Between the end of a piezo stack and the lever that it pushes there is a 3.8 mm space, and this part fills it. The stack's end is 5 x 5 mm. Measured from its centre, the lever swings ±3.5 mrad about a line 1.9 mm ahead and 2.35 mm to one side, and on that same side the lever has a flat floor 2.9 mm away against which the part can be located; the pocket is 7.8 mm wide. The thrust is always compressive, 190 to 420 N, and the ceramic must not be bent; both ends are bonded, and 1,800 are made a year.

A plain block would tip with the lever: 3.5 mrad across a 5 mm face is 18 µm, nearly all of a small stack's stroke, and it would load one edge of the ceramic. So the part is two pads joined by a thin neck, centred 1.9 mm from each end, in line with the lever's pivot.

The neck is 0.3 mm thick, 5 mm wide and 1.4 mm long with 0.4 mm roots. At 420 N it carries 420 / 1.5 = 280 MPa, and bending adds at most about 175 MPa if it all falls in the 0.6 mm between the roots. Stainless 17-4PH aged to H900 takes that with room to spare.

The pads are 1.2 mm thick. The one on the lever's side is taller and reaches 2.9 mm from the axis to the floor, so it sets the lever's short arm without a gauge.

The whole shape is one through profile. It is sawn from flat bar, aged and ground parallel, and then wire-cut, which puts no force on the neck.

The part in FreeCAD (millimetres):

```python
"""Stack seat. Two pads and a neck. The pad toward +x lies on the pocket's floor and so sets the lever's short arm.

The origin is the middle of the neck, 1.9 mm ahead of the centre of the stack's end. x runs along the thrust and z toward
the floor. STACK_Z and LEVER_Z are heights of the stack's axis and of the floor; only their difference counts here.
"""

import FreeCAD as App
import Part
from FreeCAD import Vector

STACK_W = 5
STACK_Z = 2.8
SEAT_L, SEAT_NECK, SEAT_NOTCH, SEAT_R = 3.8, 0.3, 1.4, 0.4
LEVER_Z = 5.7


def span(x0, x1, z0, z1, radius=0):
    """A block across the stack's width, given by its sides."""
    block = Part.makeBox(x1 - x0, STACK_W, z1 - z0, Vector(x0, -STACK_W / 2, z0))
    if radius:
        block = block.makeFillet(radius, [e for e in block.Edges if e.BoundBox.YLength > STACK_W / 2])
    return block


seat = span(-SEAT_L / 2, 0, -STACK_W / 2, STACK_W / 2)
seat = seat.fuse(span(0, SEAT_L / 2, -STACK_W / 2, LEVER_Z - STACK_Z))
for z in (-SEAT_NECK / 2 - STACK_W, SEAT_NECK / 2):
    seat = seat.cut(span(-SEAT_NOTCH / 2, SEAT_NOTCH / 2, z, z + STACK_W, SEAT_R))

result = seat.removeSplitter()
Part.show(result)
```
